- Job: the wearing surface under a prosthetic foot, worn in a shoe or bare on laboratory floors.
- It is bonded to a flat foam layer 72 mm wide, which narrows to 68 mm at its front end. From the ankle's axis, the foam runs 92 mm back, with R24 corners at the heel, and 106 mm forward. There a moulded toe cap begins, whose underside lies 2 mm below the foam and should meet the sole evenly.
- Four M6 countersunk screws hold the foot from below, 15 mm forward and back of the axis and 10 mm to each side. Their heads are 13.4 mm across. They must go in and out with the sole in place.
- Load: 1000 N on the heel, or on the ball, where the toe cap takes a share.
- Ten a year.

A floor contact needs grip and wear resistance, and the foam above already gives the cushioning. Plain rubber sheet is enough.

The thickness is 2 mm, so that the sole ends level with the toe cap's underside and leaves no edge to trip on. The outline follows the foam: R24 corners at the heel, 72 mm at its widest, and a straight front edge against the toe cap.

Four 14 mm holes lie over the foot's screws. A 13.4 mm head passes through them with 0.3 mm all round, so the foot can be taken off without peeling the sole. Neighbouring holes are 20 mm apart across the foot, which leaves 6 mm of rubber between them.

The part is flat with a free outline. At ten a year I have it cut from sheet by laser, which needs no die. It is glued on over its whole face.

The model, in build123d:

```python
"""Sole."""

import math
from build123d import *

def polar(r, angle, about=(0, 0)):
    return about[0] + r * math.cos(math.radians(angle)), about[1] + r * math.sin(math.radians(angle))


def wrapped(circles):
    """Lines and arcs round a row of circles, as (start, end, centre, signed radius); a line has no centre."""
    runs = []
    for (x0, y0, r0), (x1, y1, r1) in zip(circles, circles[1:] + circles[:1]):
        way = math.degrees(math.atan2(y1 - y0, x1 - x0) - math.asin((r1 - r0) / math.hypot(x1 - x0, y1 - y0)))
        runs.append((polar(r0, way - 90, (x0, y0)), polar(r1, way - 90, (x1, y1))))
    steps = []
    for (x, y, r), before, after in zip(circles, runs[-1:] + runs, runs):
        if r:
            steps.append((before[1], after[0], (x, y), r))
        steps.append((*after, None, 0))
    return steps


LEAD_IN = 0.3
SOLE_T = 2
KEY_HOLE = 14
HEEL_X = 92
TOE_CAP_X = -106
PLATE_TIP_X = -168
FOOT_HALF = 36
HEEL_R = 24
FOOT_BOLTS = [(x, y) for x in (-15, 15) for y in (-10, 10)]
FOOT_PLAN = [(HEEL_X, -FOOT_HALF, HEEL_R), (HEEL_X, FOOT_HALF, HEEL_R), (-80, FOOT_HALF, 100), (PLATE_TIP_X, 29, 24), (PLATE_TIP_X, -29, 24), (-80, -FOOT_HALF, 100)]


def cornered(points):
    """Lines and arcs of a polygon whose corners have a radius, a chamfer (negative) or neither."""
    circles = []
    for before, point, after in zip(points[-1:] + points, points, points[1:] + points[:1]):
        here, r = Vector(*point[:2]), point[2] if len(point) > 2 else 0
        back, on = (Vector(*before[:2]) - here).normalized(), (Vector(*after[:2]) - here).normalized()
        if r < 0:
            circles += [(*tuple(here - way * r)[:2], 0) for way in (back, on)]
        elif r > 0:
            centre = here + (back + on).normalized() * (r / math.sin(math.radians(back.get_angle(on)) / 2))
            circles.append((centre.X, centre.Y, math.copysign(r, on.cross(back).Z)))
        else:
            circles.append((here.X, here.Y, 0))
    return wrapped(circles)


def flat(steps):
    """The face inside such lines and arcs."""
    edges = []
    for start, end, centre, r in steps:
        if centre:
            way = Vector(centre[1] - start[1], start[0] - centre[0]) * r
            edges.append(Edge.make_tangent_arc(start, way.normalized(), end))
        else:
            edges.append(Edge.make_line(start, end))
    face = Face(Wire(edges))
    return face if face.normal_at().Z > 0 else -face


def half_section(points):
    return Plane.XZ * flat(cornered(points))


def bore(places, d, z0, z1, lead=()):
    """Holes from z0 up to z1, with a lead-in at the ends named."""
    r = d / 2
    low = [(r + LEAD_IN, z0), (r, z0 + LEAD_IN)] if z0 in lead else [(r, z0)]
    high = [(r, z1 - LEAD_IN), (r + LEAD_IN, z1)] if z1 in lead else [(r, z1)]
    tool = Solid.revolve(half_section([(0, z0), *low, *high, (0, z1)]), 360, Axis.Z)
    return [Pos(*p) * tool for p in places]


def foot_between(x0, x1):
    """The foot's plan between two stations."""
    return flat(cornered(FOOT_PLAN)).intersect(flat(cornered([(x0, -50), (x1, -50), (x1, 50), (x0, 50)]))).faces()[0]


thickness = SOLE_T

with BuildPart() as layer:
    extrude(foot_between(TOE_CAP_X, HEEL_X + 1), thickness, dir=(0, 0, 1))
    add(bore(FOOT_BOLTS, KEY_HOLE, 0, thickness), mode=Mode.SUBTRACT)  # the foot's screws come out through these

result = layer.part
```
